Four of these carry a drone's camera gimbal and keep propeller shake out of the picture.

- Two parallel plates, each 1.2 mm thick, stand 7.7 mm apart. The damper joins them through a 5.4 mm eye in each, on one axis.
- The gimbal hangs from the lower plate: 113 g on four dampers, and up to 3 g in flight.
- Propellers shake the upper plate at 100 Hz and more. The gimbal should bounce at 30 Hz or less.
- It is pushed in by hand, without tools or glue.
- Below the lower plate, a housing wall stands 5.1 mm from the axis. Above the upper plate there is 3 mm of height.
- Air up to 40 °C.
- 80,000 a year.

A bounce under 30 Hz with so little weight needs a very soft spring: at 23 Hz each damper gives 0.028 × (2π × 23)² = 590 N/m. A solid rubber plug of this size would be far stiffer, so the body is a hollow ball of 40 Shore A silicone, 9.2 mm across and 6.7 mm long, with 0.8 mm walls. The 23 Hz is an estimate to be tested.

Each end has a 5.4 mm neck and an 8.6 mm lip, 1.9 mm high. The lips bear on the outer faces of the plates, so the hanging weight stretches the ball. At 3 g each carries 0.83 N and stretches about 1.4 mm. A 1.3 mm radius on the lip's end leads it into the eye.

It is pressed in a mould that parts on the axis. The core pin leaves a 3.6 mm bore through both ends. The rubber must stretch to 7.6 mm, about twice the bore, to strip off the pin's belly, which soft silicone allows.

CAD program (FreeCAD, mm):

```python
"""Damper."""

import math

import FreeCAD as App
import Part
from FreeCAD import Vector

PLATE_T, PLATE_GAP = 1.2, 7.7
EYE_D = 5.4
DAMPER_D, DAMPER_BODY, DAMPER_R, DAMPER_LIP_D, DAMPER_LIP = 9.2, 6.7, 1.6, 8.6, 1.9
DAMPER_BORE, DAMPER_WALL = 3.6, 0.8  # a hollow ball of 40 Shore A: the gimbal bounces on the four at about 23 Hz


def rounded(points, radii):
    """A polygon with a radius at each corner; 0 leaves it sharp."""
    points = [Vector(r, 0, z) for r, z in points]
    corners, arcs = [], []
    for i, (point, radius) in enumerate(zip(points, radii)):
        if not radius:
            corners.append((point, point))
            arcs.append(None)
            continue
        back = (points[i - 1] - point).normalize()
        ahead = (points[(i + 1) % len(points)] - point).normalize()
        angle = back.getAngle(ahead) / 2
        start = point + back * (radius / math.tan(angle))
        end = point + ahead * (radius / math.tan(angle))
        middle = point + (back + ahead).normalize() * (radius / math.sin(angle) - radius)
        corners.append((start, end))
        arcs.append(Part.Arc(start, middle, end).toShape())

    edges = []
    for i, arc in enumerate(arcs):
        edges.append(Part.LineSegment(corners[i - 1][1], corners[i][0]).toShape())
        if arc:
            edges.append(arc)
    return Part.Face(Part.Wire(edges))


def damper_bore():
    end, belly = PLATE_GAP / 2 + PLATE_T + DAMPER_LIP, DAMPER_BODY / 2 - DAMPER_WALL
    half = [(DAMPER_D / 2 - DAMPER_WALL, belly), (DAMPER_BORE / 2, belly), (DAMPER_BORE / 2, end), (0, end)]
    radii = [DAMPER_R - DAMPER_WALL, 0.6, 0, 0]
    face = rounded([(r, -z) for r, z in half[::-1]] + half, radii[::-1] + radii)
    return face.revolve(Vector(0, 0, 0), Vector(0, 0, 1), 360)


lip, body, neck = PLATE_GAP / 2 + PLATE_T, DAMPER_BODY / 2, EYE_D / 2
half = [(DAMPER_D / 2, body), (neck, body), (neck, lip), (DAMPER_LIP_D / 2, lip), (DAMPER_LIP_D / 2, lip + DAMPER_LIP), (0, lip + DAMPER_LIP)]
radii = [DAMPER_R, 0, 0, 0.5, 1.3, 0]
face = rounded([(r, -z) for r, z in half[::-1]] + half, radii[::-1] + radii)
part = face.revolve(Vector(0, 0, 0), Vector(0, 0, 1), 360)

result = part.cut(damper_bore())
Part.show(result)
```
